Keep a barometer's drive cord taut: that is this spring's whole task, and any friction or rust would spoil the reading. It acts on a spindle with a 3 mm hub and a 0.4 mm cross hole, and is anchored on a fixed 2 mm post whose centre is 8 mm to the side and 0.5 mm below the spindle's axis. It should give about 0.015 N mm clockwise at mid-scale and at least 0.01 N mm everywhere, while the spindle swings 216 degrees. Along the axis there is 1.3 mm to a bridge on one side and 1.4 mm to the cord's groove on the other. The cabin air is salty. Quantity: 3,000 a year.

The torque must be small yet nearly steady over a swing of 216 degrees, so the spring has to be long, thin and wound well up. A flat spiral of five turns fits between hub and post, with about 0.9 mm from turn to turn, so the turns don't touch. That gives some 146 mm of strip.

Phosphor bronze doesn't rust. With a section of 0.05 x 0.2 mm and 540 degrees of preload, the torque is 110,000 × 2.08e-6 × 9.42 / 146 = 0.015 N mm. At the high end of the scale about 420 degrees are left, or 0.0116 N mm. At the low end the stress is about 210 MPa, modest for spring bronze.

The preload is bent in: the strip is coiled more open than it sits. The inner end is a straight tab through the hub's cross hole, and the outer end hooks half round the post. Both are glued, as heat would soften the strip.

The part in CadQuery (millimetres):

```python
"""Hairspring. Wound 540 degrees tighter than it lies free, it urges the needle clockwise and keeps the cord taut."""

import math

import cadquery as cq

SPIRAL_R, KINK = 2.6, 0.5  # radius of the first half turn, and of the bend at the tab
HUB_D = 3
HAIR_T = 0.05
HAIR_W = 0.2
HAIR_TURNS = 5
POST = (8, -KINK)
POST_D = 2


def spiral(hub_d, pitch, turns):
    """A tab through the hub, then half turns that widen clockwise."""
    bend = KINK * math.sqrt(0.5)
    path = (
        cq.Workplane("XY")
        .moveTo(-hub_d / 2, 0)
        .lineTo(SPIRAL_R - KINK, 0)
        .threePointArc((SPIRAL_R - KINK + bend, bend - KINK), (SPIRAL_R, -KINK))
    )
    x = SPIRAL_R
    for k in range(2 * turns):
        r = SPIRAL_R + k * pitch / 2
        side = -1 if k % 2 == 0 else 1  # below the hub leftwards, above it rightwards
        path = path.threePointArc((x + side * r, -KINK + side * r), (x + side * 2 * r, -KINK))
        x += side * 2 * r
    return path


HAIR_HOOK = POST_D / 2 + HAIR_T

path = (
    spiral(HUB_D, (POST[0] - HAIR_HOOK - SPIRAL_R) / HAIR_TURNS, HAIR_TURNS)
    .threePointArc((POST[0], POST[1] - HAIR_HOOK), (POST[0] + HAIR_HOOK, POST[1]))
    .wire()
)

result = cq.Workplane("YZ", origin=(-HUB_D / 2, 0, 0)).rect(HAIR_T, HAIR_W).sweep(path)
```
